When a relay's coil is switched off, its armature must come away from the core even though neither steel part is annealed. A separator on the armature keeps them 0.1 mm apart and takes every landing. Measured down from the hinge line, the core's face is 10.5 mm across and centred at 14.7; the two 2 mm rivets that already pass through the armature, 8 down and 3.5 to each side, can hold it. It may not reach the frame, whose end covers the first 2 mm, nor stand out past the armature's lower edge at 20.7. The yearly quantity is 500,000.

Steel that isn't annealed keeps some magnetism, and with metal touching metal the armature could stick. The separator therefore has to be non-magnetic, and hard enough to be struck at every operation. Phosphor bronze strip, 0.1 mm thick, does both and is simply blanked.

The lower end is a half disc of 6 mm radius, centred on the core. It overlaps the 10.5 mm face by 0.75 mm all round, so no edge of the core can reach the armature. It ends level with the armature's lower edge.

Upward it runs on as a strip 12 mm wide to 5.5 mm below the hinge, well clear of the frame. Two 2.1 mm holes take the rivets, so it needs no fastening of its own.

The model, in FreeCAD:

```python
"""Residual shim. Origin on the hinge line. Non-magnetic; it covers the core's whole face, so that the armature lets go when the current stops."""

import FreeCAD as App
import Part
from FreeCAD import Vector

SIDES = (-1, 1)
FRAME_TOP_Z = 46.2
CORE_Z = 31.5
SHIM_W, SHIM_T, SHIM_DOWN = 12, 0.1, 5.5
RIVET_HOLE = 2.1
RIVET_X = 3.5
RIVET_DOWN = 8
TOP_LEG_H = FRAME_TOP_Z - CORE_Z
RIVETS = [Vector(s * RIVET_X, 0, -RIVET_DOWN) for s in SIDES]

bottom_left = Vector(-SHIM_W / 2, 0, -TOP_LEG_H)
bottom_mid = Vector(0, 0, -TOP_LEG_H - SHIM_W / 2)
bottom_right = Vector(SHIM_W / 2, 0, -TOP_LEG_H)
top_right = Vector(SHIM_W / 2, 0, -SHIM_DOWN)
top_left = Vector(-SHIM_W / 2, 0, -SHIM_DOWN)

outline = Part.Wire([
    Part.Arc(bottom_left, bottom_mid, bottom_right).toShape(),
    Part.LineSegment(bottom_right, top_right).toShape(),
    Part.LineSegment(top_right, top_left).toShape(),
    Part.LineSegment(top_left, bottom_left).toShape(),
])
shim = Part.Face(outline).extrude(Vector(0, -SHIM_T, 0))

# Round the two top corners
corners = [
    e for e in shim.Edges
    if abs(e.Length - SHIM_T) < 1e-6 and abs(e.CenterOfMass.z + SHIM_DOWN) < 1e-6
]
shim = shim.makeFillet(1, corners)

for p in RIVETS:
    shim = shim.cut(Part.makeCylinder(RIVET_HOLE / 2, SHIM_T, p, Vector(0, -1, 0)))

result = shim
Part.show(result)
```
